- Distances are along the axis from the middle of the mesh; "near" is the motor's side.
- The worm drives the base joint of a robot finger and must resist being turned by the finger.
- Wheel: 20 teeth, module 0.6, 25-degree pressure angle, profile shift 0.15 mm, bronze; centre distance 9.65 mm.
- Far bearing: 3 mm bush, from 4 to 5.6.
- Near bearings: thrust ball bearing 5 × 10 × 4, from 5.2 to 9.2, then a 5 mm bush to 10.8.
- Motor: 3 mm shaft with a flat 1 mm from its axis, reaching in to 7.5. It must carry no thrust and may be slightly out of line.
- Loads: 0.37 N m at the motor and 480 N of thrust, or 690 N with the slipperiest grease; up to 267 rpm.
- Housing bore round the thread: 8.8 mm.
- Greased, 1200 a year.

Sliding under 480 N calls for a hard, smooth thread on a tough core. The worm is turned from 16MnCr5 and case-hardened.

The wheel's pitch radius is 6 mm, so the centre distance leaves 9.65 − 6 − 0.15 = 3.5 mm for the worm's. One start then gives a lead angle of atan(0.6 / 7) = 4.9 degrees, which is low enough to resist back-driving. The tips reach 8.2 mm in diameter and clear the 8.8 mm bore. The thread is 6 mm long, about three turns.

A 6.6 mm collar rests on the thrust bearing, so the thrust leaves the worm there and never reaches the motor's shaft. A 5 mm journal runs on through the bearing and the near bush.

The motor's shaft enters a D-shaped socket in that journal. The socket is 0.08 mm larger than the shaft, so the shaft floats. A wall of 0.96 mm remains round it, and 0.37 N m stresses it to only about 18 MPa. A deeper pilot hole gives the broach room for chips.

The model, in build123d:

```python
"""Worm."""

import math
from typing import NamedTuple
from build123d import *

LEAD_IN = 0.3
MOUTH = 0.15
PRESSURE_ANGLE = 25


class Worm(NamedTuple):
    """Single-start and right-handed. Its lengths are measured from the middle of its thread toward the gearmotor."""
    module: float
    pitch_r: float
    neck_d: float
    room_d: float           # the bore round it
    thread_to: float
    collar_from: float
    collar_to: float
    end: float
    motor_at: float         # the gearmotor's face

    lead = property(lambda self: math.pi * self.module)
    tip_r = property(lambda self: self.pitch_r + self.module)
    root_r = property(lambda self: self.pitch_r - 1.25 * self.module)


FINGER_WORM = Worm(module=0.6, pitch_r=3.5, neck_d=4.6, room_d=8.8, thread_to=3, collar_from=4.7, collar_to=5.2, end=10.7, motor_at=14.2)
END_PLAY = 0.02
WORM_JOURNAL, WORM_COLLAR = 5, 6.6
WORM_BUSH, FAR_AT = (3, 5, 1.6), 4      # bore, outside, length; distance from the worm's middle. This far bush takes the thrust of opening.
FAR_END = FAR_AT + WORM_BUSH[2]
SHAFT_D = 3
SHAFT_FLAT = 1
SOCKET_PLAY = 0.08
SOCKET = (SHAFT_D + SOCKET_PLAY, SHAFT_FLAT + SOCKET_PLAY / 2)
SOCKET_DEPTH, SOCKET_MOUTH, SOCKET_PILOT, CHIP_ROOM = 3.5, 3.5, 2.55, 0.5


def contour(plane, circles):
    """A face inside a belt that runs anticlockwise round circles (u, v, r); r < 0 is a hollow, no r a sharp corner."""
    circles = [(Vector(c[0], c[1]), c[2] if len(c) > 2 else 0) for c in circles]
    runs = []
    for (a, ra), (b, rb) in zip(circles, circles[1:] + circles[:1]):
        way = (b - a).normalized().rotate(Axis.Z, -math.degrees(math.asin((rb - ra) / (b - a).length)))
        out = Vector(way.Y, -way.X)
        runs.append((a + out * ra, b + out * rb, way))
    with BuildSketch(plane) as sketch:
        with BuildLine():
            for (start, end, way), (following, _, _) in zip(runs, runs[1:] + runs[:1]):
                Line(start, end)
                if (following - end).length > 1e-6:
                    TangentArc(end, following, tangent=way)
        make_face()
    return sketch.sketch


def outline(plane, corners):
    """A face inside corners (u, v), each rounded if it has a radius as its third number."""
    points = [Vector(c[0], c[1]) for c in corners]
    if sum(p.cross(q).Z for p, q in zip(points, points[1:] + points[:1])) < 0:
        return outline(plane, corners[::-1])
    circles = []
    for k, corner in enumerate(corners):
        radius = corner[2] if len(corner) > 2 else 0
        back, on = (points[k - 1] - points[k]).normalized(), (points[(k + 1) % len(points)] - points[k]).normalized()
        centre = points[k] + (back + on) * (radius / abs(back.cross(on).Z)) if radius else points[k]
        circles.append((centre.X, centre.Y, math.copysign(radius, on.cross(back).Z)))
    return contour(plane, circles)


def rectangle(plane, u0, u1, v0, v1, radius=0):
    return outline(plane, [(u0, v0, radius), (u1, v0, radius), (u1, v1, radius), (u0, v1, radius)])


def disc(plane, diameter, *places):
    with BuildSketch(plane) as sketch:
        with Locations(*(places or [(0, 0)])):
            Circle(diameter / 2)
    return sketch.sketch


def flatted(plane, diameter, flat):
    """A round with one flat, which faces -v."""
    with BuildSketch(plane) as sketch:
        Circle(diameter / 2)
        with Locations((0, -flat)):
            Rectangle(diameter, diameter, align=(Align.CENTER, Align.MAX), mode=Mode.SUBTRACT)
    return sketch.sketch


def front(y=0):
    """The plane across y, with u = x and v = z; it faces -y."""
    return Plane.XZ.offset(-y)


def level(z=0):
    return Plane.XY.offset(z)


def worm_far_side(worm):
    journal, neck, shoulder = WORM_BUSH[0] / 2, worm.neck_d / 2, FAR_AT - END_PLAY
    return [(journal - MOUTH, FAR_END + LEAD_IN), (journal, FAR_END), (journal, shoulder), (neck, shoulder), (neck, worm.thread_to), (worm.tip_r, worm.thread_to)]


def worm_near_side(worm):
    journal = WORM_JOURNAL / 2
    return [(journal - MOUTH, -worm.end), (journal, LEAD_IN - worm.end), (journal, -worm.collar_to), (WORM_COLLAR / 2, -worm.collar_to)]


def worm_gap(worm, radius):
    """Half the width of the worm's groove at that radius."""
    return worm.lead / 4 + (radius - worm.pitch_r) * math.tan(math.radians(PRESSURE_ANGLE))


worm = FINGER_WORM

root, over, neck = worm.root_r, worm.tip_r + 0.2, worm.neck_d / 2
section = outline(front(), [(root, -worm_gap(worm, root)), (over, -worm_gap(worm, over)), (over, worm_gap(worm, over)), (root, worm_gap(worm, root))])
one_turn = Solid.sweep(section.face(), Wire([Edge.make_helix(worm.lead, worm.lead, worm.pitch_r)]), is_frenet=True)
with BuildPart() as groove:         # it faces the wheel, which lies toward -y, at z = 0
    add([one_turn.moved(Pos(0, 0, (turn + 0.25) * worm.lead)) for turn in range(-3, 3)])
    extrude(rectangle(level(), -5, 5, -5, 5), worm.thread_to + 0.2, both=True, mode=Mode.INTERSECT)
with BuildPart() as shaft:
    revolve(outline(front(), [(0, FAR_END + LEAD_IN), *worm_far_side(worm), (worm.tip_r, -worm.thread_to), (neck, -worm.thread_to), (neck, -worm.collar_from), (WORM_COLLAR / 2, -worm.collar_from),
                              *worm_near_side(worm)[::-1], (SOCKET_MOUTH / 2, -worm.end), (0, SOCKET_MOUTH / 2 - worm.end)]), Axis.Z)
    add(groove.part, mode=Mode.SUBTRACT)
    extrude(flatted(level(-worm.end), *SOCKET), SOCKET_DEPTH, dir=(0, 0, 1), mode=Mode.SUBTRACT)
    extrude(disc(level(-worm.end), SOCKET_PILOT, (0, (SOCKET[0] / 2 - SOCKET[1]) / 2)), SOCKET_DEPTH + CHIP_ROOM, mode=Mode.SUBTRACT)     # chip room of the broach

result = shaft.part
```
